- Carries a soft coarse filter mat above a fine filter, in the outdoor-air shaft of a ventilation unit.
- Datum: the shaft's left wall, the cabinet's front plane, the fine filter's top.
- Shaft: 229 mm wide, 195 mm deep.
- Fine filter: a card frame with 2 mm walls, x 4.5 to 224.5, y 2 to 195. Its pleats end 2 mm below the frame's top.
- Mat: 228 × 190 × 15 mm, y 5 to 195.
- Air flows down, up to 75 l/s. Allow 100 Pa across a dirty mat, which makes 4.3 N.
- The occupant draws it out by hand from the front twice a year, without tools.
- Outdoor air down to −5 °C, often damp.
- One per unit, 4,000 a year.

The mat is limp and needs a grid under it that hardly blocks the air. I cut one from 1 mm galvanised steel by laser: 225 × 188 mm, with four windows of 201 × 38.75 mm. They leave 312 cm² open, or 2.4 m/s at full flow.

The bars between them are 3 mm wide. The frame's side walls stand 216 mm apart, and over that span each bar carries about 0.90 N from a dirty mat. Alone and freely supported, it would sag 2.25 mm and touch the pleats 2 mm below. But the side strips tie its ends to the 12 mm strips at front and rear, so all five tilt alike at the frame, by 4.1 N × (216 mm)² / (24 × 210,000 N/mm² × 2.75 mm⁴) = 0.014 rad. That lowers mid-span by 0.75 mm, and the bar's own bending between held ends adds 0.45 mm. It sags 1.2 mm in all, so it stays off the pleats. The sheet rests on the filter's frame at the sides and rear.

At the front right a tab 21 mm wide is folded up 15 mm. It is the handle, and it stands just in front of the mat without taking any of the window area. Square corners and raw laser-cut edges can cut the occupant's fingers. So I round the tab's two upper corners and the sheet's three free ones to 3 mm; the sheet's fourth runs up into the tab. The blank is deburred along every edge on both faces, windows included, before the tab is folded.

The model, in FreeCAD:

```python
"""Filter stand. x and y start at the brief's datum; z = 0 is the cabinet's underside, 443 mm below the fine filter's top."""

import FreeCAD as App
import Part
from FreeCAD import Vector

T = 1  # sheet; every bend has an inside radius of one thickness
H = T / 2
LAP = 14
FILTER_FOOT = 348
FINE_H = 95
MAT = 15
ROUND = 3  # outer corners; all edges are deburred too, for bare fingers

z = FILTER_FOOT + FINE_H + H

plate = Part.makeBox(227 - 2, 194 - 6, T, Vector(2, 6, z - H))
corners = [
    e
    for e in plate.Edges
    if abs(e.Length - T) < 1e-6
    and (e.CenterOfMass.x < 2 + 1e-6 or e.CenterOfMass.y > 194 - 1e-6)
]  # all corners but the tab's
plate = plate.makeFillet(ROUND, corners)

# Windows between the bars of a filter stand.
count = 4
pitch = (182 - 18 + 3) / count
for i in range(count):
    window = Part.makeBox(215 - 14, pitch - 3, T, Vector(14, 18 + i * pitch, z - H))
    plate = plate.cut(window)

# pull tab
bend = Vector(206, 3 + 2 * T, z + H + T)
middle = Vector(0, -1, -1).normalize()
p1 = Vector(206, 3, z + MAT)
p2 = Vector(206, 3, z - H + 2 * T)
p3 = Vector(206, 3 + 2 * T, z - H)
p4 = Vector(206, LAP, z - H)
p5 = Vector(206, LAP, z + H)
p6 = Vector(206, 3 + 2 * T, z + H)
p7 = Vector(206, 3 + T, z + H + T)
p8 = Vector(206, 3 + T, z + MAT)
profile = Part.Wire([
    Part.LineSegment(p1, p2).toShape(),
    Part.Arc(p2, bend + middle * (2 * T), p3).toShape(),
    Part.LineSegment(p3, p4).toShape(),
    Part.LineSegment(p4, p5).toShape(),
    Part.LineSegment(p5, p6).toShape(),
    Part.Arc(p6, bend + middle * T, p7).toShape(),
    Part.LineSegment(p7, p8).toShape(),
    Part.LineSegment(p8, p1).toShape(),
])
tab = Part.Face(profile).extrude(Vector(227 - 206, 0, 0))
top = [
    e
    for e in tab.Edges
    if abs(e.Length - T) < 1e-6 and e.CenterOfMass.z > z + MAT - 1e-6
]
tab = tab.makeFillet(ROUND, top)

result = plate.fuse(tab).removeSplitter()
Part.show(result)
```
